Spinning at 13,400 rpm in a benchtop centrifuge, this cover closes the rotor over its tubes and is autoclaved with it at 121 °C. It centres on a lip 88 mm across at the cover's rim, which narrows upward at 20° to the axis, and a turned steel knob with a 12 mm spigot is to be joined to its middle and is pushed down with 20 N to click home. Above the rim, heads of spin columns reach 5.2 mm at a radius of 29 mm, the machine's own lid leaves 14 mm of height and a radius of 49 mm, and 20,000 covers are used each year.

A thin round pan does the whole job, and at this volume it is drawn from sheet: a round blank, drawn, trimmed, pierced and polished. Stainless 304 draws well, takes the autoclave and can be laser-welded to the steel knob.

The wall leans in at 20° from an inner rim of 88 mm, so it is the centring taper itself and needs no separate seat. The same slope helps the pan off the punch. The inside corner has a 3 mm radius, five times the sheet's thickness, so that the metal does not tear.

The pan is 10.2 mm deep inside, which leaves 5 mm over the column heads. With its 0.6 mm sheet it stands 10.8 mm high, inside the 14 mm allowed. At the rim's 63 m/s a steel ring carries 7,900 x 63² = 31 MPa, which 0.6 mm of stainless takes easily.

The centre hole is 12.05 mm, so the knob's spigot centres itself for welding.

The model, in build123d:

```python
"""Rotor lid."""

from math import hypot, radians, tan
from build123d import *

LIP_R = 44
LIP_SLOPE = tan(radians(20))
CAP_T, CAP_RISE, CAP_HOLE = 0.6, 10.2, 12.05


def cap_form(grow):
    """What lies under the rotor lid's underside (grow 0) or upper side. Its rim is at z = 0."""
    rim, top = LIP_R + grow * hypot(1, LIP_SLOPE), CAP_RISE + grow
    with BuildPart() as form:
        with BuildSketch(Plane.XZ):
            Polygon((0, -10), (rim + 10 * LIP_SLOPE, -10), (rim - top * LIP_SLOPE, top), (0, top), align=None)
            fillet(vertices().sort_by_distance((rim, top))[0], 3 + grow)
        revolve(axis=Axis.Z)
    return form.part


with BuildPart() as lid:
    add(cap_form(CAP_T))
    add(cap_form(0), mode=Mode.SUBTRACT)
    split(bisect_by=Plane.XY)
    Cylinder(CAP_HOLE / 2, 30, mode=Mode.SUBTRACT)

result = lid.part
```
